Please design the outboard half of the folding joint in a cargo drone's arm. Datum: centre of the joint face, x outboard, y toward the pivot, z up.

- Arm tube: 35 mm h9, starts at x 2, with 3.1 mm side holes at x 38.5. A 31.8 mm cable liner lies in the tube's mouth and starts at x 0.2.
- Pivot: upright pin at x 7, y 25, in two bushes, 8 mm across and 7 long, with 1 mm flanges. The inboard ears leave 22.3 mm.
- Fold: 130°, ending on the inboard joint face, which reaches y 32.
- Latch: a 6.86 mm peg enters at x 40.5, y 0, down to z 19.5. Its lever passes at z 27.5 from x 2 to 33.
- A catch, 11 mm wide, slides along y on top at z 27.3, on M2.5 shoulder screws at y ±10.5. A 4 mm spring at z 18.5 pushes it.

The rotor, 385 mm out, gives 100 N upward and 3.1 N m about z. Outdoor use; 800 a year.

Full thrust bends the joint with 100 N x 385 mm = 38.5 N m, and the walls round tube and pin must stay thin. I mill it from 7075 and anodise it.

The bore is 35.05 mm, and the tube stops on a 2 mm lip. The sleeve is 38.4 mm outside and thickens to a 41.5 mm collar at the outboard end. Only that end is slit, for an M3 pinch screw. The saw cut runs out in the sleeve, which stays a closed ring next to the joint. Two M3 screws enter the tube's side holes, so the grip does not rest on friction alone.

The knuckle is 20 mm high, which leaves room for both bush flanges between the ears. A flat on its heel lands on the inboard face at 130°.

Over the collar stands a 32 mm wide block with the 7 mm peg hole, the catch's threads and a blind seat for its spring. Inside corners keep cutter radii of 6.2 and 4.2 mm.

CAD program (build123d, mm):

```python
"""Outer hinge."""

import math
from build123d import *

TUBE_D = 35
SOCKET_D = TUBE_D + 0.05
LEAD = 0.5  # lead-in chamfers
BLEND, SMALL_BLEND = 6.2, 4.2  # inside corners of milled pieces keep the cutter's radius
SLIT = 1.2
PITCH = {2: 0.4, 2.5: 0.45, 3: 0.5, 4: 0.7, 5: 0.8, 8: 1.25}
CLEAR = {2: 2.4, 2.5: 2.9, 3: 3.4, 4: 4.5, 5: 5.5}
LIP, LIP_D = 2, 32  # the tubes stop on a lip
OUTER_L, OUTER_SLEEVE_D, OUTER_COLLAR_D, OUTER_COLLAR_FROM = 46, 38.4, 41.5, 31
PINCH_HALF = 12
OUTER_PINCH, OUTER_LUG_Z = (38.5, -22.5), -26.5
OUTER_SLIT_END, SLIT_SAW_D = 36, 50  # the slit runs out in the sleeve, which stays a closed ring
OUTER_SCREW_X = 38.5
PIVOT = (7, 25)  # upright pin beside the tube
EAR_R = 7
KNUCKLE_Z = 10
KNUCKLE_R = 6.85
RIB_Y = 20.5
BUSH_D = 8
FOLD = 130  # wraps the arms into a 600 mm square
PEG_X = 40.5
PEG_HOLE_D = 7
KEEPER_FROM = 35
KEEPER_HALF = 16
KEEPER_TOP = 27.3
CATCH_TAB_Y = -18.5
CATCH_SCREW_Y = 10.5
CATCH_SPRING_D = 4
CATCH_SPRING_L = 8
CATCH_SPRING_Z = 18.5
X, Y, Z = Vector(1, 0, 0), Vector(0, 1, 0), Vector(0, 0, 1)
ON = (Align.CENTER, Align.CENTER, Align.MIN)


def tan(degrees):
    return math.tan(math.radians(degrees))


def polar(r, degrees):
    return r * math.cos(math.radians(degrees)), r * math.sin(math.radians(degrees))


def circle_of(r, count, start=0):
    return [polar(r, start + 360 * k / count) for k in range(count)]


def facing(at, direction):
    """A place whose z points along the direction."""
    return Plane(origin=at, z_dir=direction).location


def inside_corners(sketch):
    face = sketch.faces()[0]
    return [v for v in face.vertices() if sum(face.is_inside(Vector(v) + Vector(*p)) for p in circle_of(0.05, 36, 1)) > 19]


def nearest(sketch, *points):
    return [sketch.vertices().sort_by_distance(Vector(*p))[0] for p in points]


def hole(at, along, d, depth, **more):
    """A hole from its mouth inward; more: tap and tap_depth, ream, countersink."""
    return {"at": Vector(at), "along": Vector(along), "d": d, "depth": depth, **more}


def tapped(at, along, size, length, through=False):
    pitch = PITCH[size]
    return hole(at, along, round(size - pitch, 2), length + (0 if through else 2 * pitch), tap=size, tap_depth=length, through=through)


def cut_holes(*groups):
    """Cuts the holes from the piece that is being built; threads stand at their major diameter."""
    for h in (h for group in groups for h in group):
        with Locations(facing(h["at"], h["along"])):
            Cylinder(h["d"] / 2, h["depth"], align=ON, mode=Mode.SUBTRACT)
            if "tap" in h:
                Cylinder(h["tap"] / 2, h["tap_depth"], align=ON, mode=Mode.SUBTRACT)
            if "countersink" in h:
                Cone(h["countersink"] / 2, h["d"] / 2, (h["countersink"] - h["d"]) / 2, align=ON, mode=Mode.SUBTRACT)


def pinch(at, half, size, seat):
    """A screw across a slit, from -y: the seat of its head, its clearance hole and its thread."""
    x, z = at
    return [hole((x, -half - 4, z), Y, seat, 4.5, flat=True), hole((x, -half, z), Y, CLEAR[size], half), tapped((x, 0, z), Y, size, half + 2, through=True)]


INNER_LIP, OUTER_LIP = ([hole((0, 0, 0), X * s, LIP_D, LIP, through=True, countersink=LIP_D + 2 * LEAD)] for s in (-1, 1))  # the leads pass through here, in their liners
OUTER_BORE = [hole((OUTER_L, 0, 0), -X, SOCKET_D, OUTER_L - LIP, countersink=SOCKET_D + 2 * LEAD)]
KNUCKLE_HOLE = [hole((*PIVOT, KNUCKLE_Z), -Z, BUSH_D, 2 * KNUCKLE_Z, ream=True, through=True, countersink=BUSH_D + 0.6)]
PEG_HOLE = [hole((PEG_X, 0, KEEPER_TOP), -Z, PEG_HOLE_D, 11, ream=True, through=True, countersink=PEG_HOLE_D + 0.6)]
OUTER_PINCH_HOLES = pinch(OUTER_PINCH, PINCH_HALF, 3, 6)
OUTER_SCREW_HOLES = [tapped((OUTER_SCREW_X, s * RIB_Y, 0), Y * -s, 3, 3.5, through=True) for s in (1, -1)]
SLIT_TOP = 1 - LIP_D / 2
CATCH_THREADS = [tapped((PEG_X, s * CATCH_SCREW_Y, KEEPER_TOP), -Z, 2.5, 4) for s in (1, -1)]
CATCH_SPRING_SEAT = [hole((PEG_X, -KEEPER_HALF, CATCH_SPRING_Z), Y, CATCH_SPRING_D + 0.2, KEEPER_HALF + CATCH_TAB_Y + CATCH_SPRING_L, flat=True)]


def outer_section(d, *lugs):
    """The outer half across the tube: a disc, the knuckle's rib, and lugs as (half width, height)."""
    with BuildSketch() as sketch:
        Circle(d / 2)
        Rectangle(PIVOT[1] + 2 * EAR_R, 2 * KNUCKLE_Z, align=(Align.MIN, Align.CENTER))
        for half, z in lugs:
            Rectangle(2 * half, abs(z), align=(Align.CENTER, Align.MIN if z > 0 else Align.MAX))
        fillet(inside_corners(sketch.sketch_local), BLEND)
    return sketch.sketch


heel = 180 - FOLD + math.degrees((PIVOT[0] - KNUCKLE_R) / EAR_R)  # this flat lands on the inner half at full fold
touch = Vector(PIVOT) + Vector(polar(KNUCKLE_R, heel))
foot = (touch.X + (touch.Y - RIB_Y) * tan(heel), RIB_Y)
lug = (PINCH_HALF, OUTER_LUG_Z)
with BuildPart() as half:
    extrude(Plane.YZ * outer_section(OUTER_SLEEVE_D), OUTER_COLLAR_FROM)
    extrude(Plane.YZ.offset(OUTER_COLLAR_FROM) * outer_section(OUTER_COLLAR_D, lug), OUTER_L - OUTER_COLLAR_FROM)
    with BuildSketch(Plane.YZ.offset(KEEPER_FROM)) as keeper:
        Polygon((-KEEPER_HALF, 0), (RIB_Y + 1.5, 0), (RIB_Y + 1.5, KNUCKLE_Z), (KEEPER_HALF, KNUCKLE_Z + 8), (KEEPER_HALF, KEEPER_TOP), (-KEEPER_HALF, KEEPER_TOP), align=None)
        Circle(OUTER_COLLAR_D / 2)
        fillet([v for v in inside_corners(keeper.sketch_local) if v.Y > 1], BLEND)
        fillet(keeper.vertices().group_by(Axis.Y)[-1], 1.5)
    extrude(amount=OUTER_L - KEEPER_FROM)
    with BuildSketch() as plan:
        Polygon((0, -RIB_Y), (OUTER_L, -RIB_Y), (OUTER_L, RIB_Y), foot, touch, PIVOT, (PIVOT[0] - KNUCKLE_R, PIVOT[1]), (0, RIB_Y - 1), align=None)
        with Locations(PIVOT):
            Circle(KNUCKLE_R)
        fillet(nearest(plan, foot), SMALL_BLEND)
    extrude(amount=OUTER_L, both=True, mode=Mode.INTERSECT)
    cut_holes(OUTER_BORE, OUTER_LIP, KNUCKLE_HOLE, PEG_HOLE, OUTER_PINCH_HOLES, OUTER_SCREW_HOLES, CATCH_THREADS, CATCH_SPRING_SEAT)
    with BuildSketch(Plane.XZ):
        with Locations((OUTER_SLIT_END + SLIT_SAW_D / 2, SLIT_TOP - SLIT_SAW_D / 2)):
            SlotCenterToCenter(SLIT_SAW_D, SLIT_SAW_D)
    extrude(amount=SLIT / 2, both=True, mode=Mode.SUBTRACT)

result = half.part
```
